- Holds the stretched film of a microphone capsule for life and presses its rim evenly against a spacer.
- Number needed: 4,000 a year, two in each microphone.
- Datum: the capsule's axis and the film's front face.
- Film, spacer and the plate behind are 32 mm across. The film must be free to move over the middle 24 mm.
- Eight M1.6 × 4 screws on a 28 mm circle, with 3.2 mm heads, pass through into the plate. The plate is 3 mm thick, and film and spacer together are 0.036 mm.
- The film pulls inward with 50 N per metre of edge. It is cemented to this part before assembly.
- The gap behind the film is 0.03 mm, so any waviness here shows in the sound.
- Film and plate both expand by about 20 millionths per kelvin. Range: -10 to 40 °C.

Strength is no issue. The film's pull puts 50 × 0.012 = 0.6 N into the ring's section. Flatness and expansion decide the design.

Brass expands like the film and the plate, so the tension holds in the cold. I turn the ring from free-cutting bar, drill it in a jig and grind both faces flat, because a wavy face would alter a gap of only 0.03 mm.

It is 32 mm outside and 24 mm inside, to match the spacer and free the film. The eight 1.8 mm holes sit in the middle of the 4 mm wide band, with 1.1 mm of metal on either side. A thickness of 1.5 mm stiffens the band between screws and still leaves 4 - 1.5 - 0.04 = 2.5 mm of screw in the plate, so the tip stays inside its 3 mm.

The model, in CadQuery:

```python
"""Clamp ring."""

import cadquery as cq

CLEAR = {1.6: 1.8, 2: 2.2, 2.5: 2.7, 3: 3.4, 4: 4.5, 5: 5.5}
CAPSULE_D, ACTIVE_D, CAPSULE_PCD, CAPSULE_SCREWS = 32, 24, 28, 8
CLAMP_T = 1.5

t = CLAMP_T
opening = ACTIVE_D

result = (
    cq.Workplane("XY")
    .circle(CAPSULE_D / 2)
    .circle(opening / 2)
    .extrude(t)
    .polarArray(CAPSULE_PCD / 2, 0, 360, CAPSULE_SCREWS)
    .circle(CLEAR[1.6] / 2)
    .cutThruAll()
)
```
